A robot's wrist bends about a cross axis; a reducer carries one side, and this hollow journal carries the other. Distances run along that axis from the wrist's centre. The wrist housing has a face at 55 mm with a 48 mm bore and four M6 threads on a 67 mm circle. The tilting part begins at 78 mm. It holds a lip seal for a 55 mm track at 82 to 90 mm and a ball bearing 50 × 80 × 16 mm at 92 to 108 mm. A 15 mm shaft runs through the middle at 2,100 rpm in two bearings 15 × 32 × 9 mm, between a bevel gear that ends at 46 mm and a gear hub that starts at 113 mm. Allow 4.3 kN across the journal. We need 300 a year.

Inner and outer bearings share one axis, and the gears at both ends depend on it. Turning one piece of C45 keeps all the seats concentric.

A 48 mm spigot centres it in the housing, and a flange 78 mm across and 12 mm thick takes the four screws. It ends at 67 mm, 11 mm short of the tilting part. From there the outside steps down from the 55 mm seal track to the 50 mm bearing seat, so seal and bearing go on from the free end. A circlip groove at 108 mm keeps the bearing on.

Inside, two 32 mm seats sit at the extreme ends, 57.5 mm apart, which holds the small shaft steady. The 27 mm bore between them forms their shoulders.

At the flange's root, 4.3 kN on a 33 mm lever gives about 9 MPa. Each M6 sees about 2 kN.

CAD program (CadQuery, mm):

```python
"""Trunnion."""

import cadquery as cq

FIT = 0.04  # comes off a spigot or shaft that slides into its seat
BEARING_PRESS = 0.01
SHIM = 0.5
CLEARANCE = 6.6  # M6
CIRCLIP_GROOVE_D, CIRCLIP_GROOVE_WIDTH = 47, 2.15  # DIN 471, for a 50 shaft
BEARING_D, BEARING_WIDTH = 32, 9  # 6002
EDGE = 0.5

MITRE_BACK = 46
WRIST_LEFT = 55
CARTRIDGE_D, CARTRIDGE_FLANGE = 48, 78
FLANGE_TO = WRIST_LEFT + 12
BOLT_PCD = 67
SUPPORT_SEAL_D = 55
SUPPORT_Y = 92
GROOVE_FROM = SUPPORT_Y + 16
GROOVE_TO = GROOVE_FROM + CIRCLIP_GROOVE_WIDTH
CROSS_BEARINGS = (MITRE_BACK + SHIM, 104)
CROSS_TO = CROSS_BEARINGS[1] + BEARING_WIDTH

# Radii of the turned steps
spigot = (CARTRIDGE_D - FIT) / 2
flange = CARTRIDGE_FLANGE / 2
seal = SUPPORT_SEAL_D / 2
seat = (50 + BEARING_PRESS) / 2
groove = CIRCLIP_GROOVE_D / 2
end = 50 / 2
housing = (BEARING_D - BEARING_PRESS) / 2
bore = 27 / 2

bottom = CROSS_BEARINGS[0]
lower_shoulder = bottom + BEARING_WIDTH
upper_shoulder = CROSS_BEARINGS[1]

# The section (r, z): up the outside, then down the bore. Outer corners are chamfered.
section = [
    (spigot - EDGE, bottom), (spigot, bottom + EDGE),
    (spigot, WRIST_LEFT),
    (flange - EDGE, WRIST_LEFT), (flange, WRIST_LEFT + EDGE),
    (flange, FLANGE_TO - EDGE), (flange - EDGE, FLANGE_TO),
    (seal, FLANGE_TO),
    (seal, SUPPORT_Y - EDGE), (seal - EDGE, SUPPORT_Y),
    (seat, SUPPORT_Y),
    (seat, GROOVE_FROM - EDGE), (seat - EDGE, GROOVE_FROM),
    (groove, GROOVE_FROM),
    (groove, GROOVE_TO),
    (end - EDGE, GROOVE_TO), (end, GROOVE_TO + EDGE),
    (end, CROSS_TO - EDGE), (end - EDGE, CROSS_TO),
    (housing + EDGE, CROSS_TO), (housing, CROSS_TO - EDGE),
    (housing, upper_shoulder),
    (bore + EDGE, upper_shoulder), (bore, upper_shoulder - EDGE),
    (bore, lower_shoulder + EDGE), (bore + EDGE, lower_shoulder),
    (housing, lower_shoulder),
    (housing, bottom + EDGE), (housing + EDGE, bottom),
]

piece = cq.Workplane("XZ").polyline(section).close().revolve(360, (0, 0, 0), (0, 1, 0))

holes = (
    cq.Workplane("XY", origin=(0, 0, WRIST_LEFT))
    .polarArray(BOLT_PCD / 2, 45, 360, 4)
    .circle(CLEARANCE / 2)
    .extrude(FLANGE_TO - WRIST_LEFT)
)

result = piece.cut(holes)
```
